The treadle of an animal trap is a wire grid that a 9 kg animal may stand on. Stringers run across it and tie its rungs together.

- Eight parallel rungs of 2.5 mm wire, 28 mm apart. From the first rung's axis the last is at 196 mm. The stringer joins them all.
- Some stringers work in pairs, one above and one below the rungs. The worst-loaded one carries 570 N along its length together with 160 N·mm of bending at a rung.
- Bare paws tread on it, and nothing may snag beyond the outer rungs.
- Wet, with urine.
- 14,000 a year.

A straight length of round wire does the job; only its diameter and ends need deciding. In S355, 2 mm wire would see 570 / 3.14 + 160 / 0.785 = 385 MPa, above the 355 MPa yield. With 2.5 mm the sum is 570 / 4.91 + 160 / 1.53 = 221 MPa. It also matches the rungs, so one coil serves both and each weld joins equal wires.

The length is 198.5 mm: 196 mm between the outer rungs and 1.25 mm past each axis. The ends finish level with the rungs' outer sides and leave nothing to snag.

The wire is straightened from the coil, cut, resistance-welded into the grid and zinc-coated with it, which also covers the cut ends.

The part in FreeCAD (millimetres):

```python
"""Treadle stringer."""

import FreeCAD as App
import Part
from FreeCAD import Vector

PITCH = 28
WIRE = 2.5  # rather than 2, which would yield when the animal stands on the treadle
RUNG_COUNT = 8

result = Part.makeCylinder(
    WIRE / 2,
    (RUNG_COUNT - 1) * PITCH + WIRE,
    Vector(-WIRE / 2, 0, 0),
    Vector(1, 0, 0),
)
Part.show(result)
```
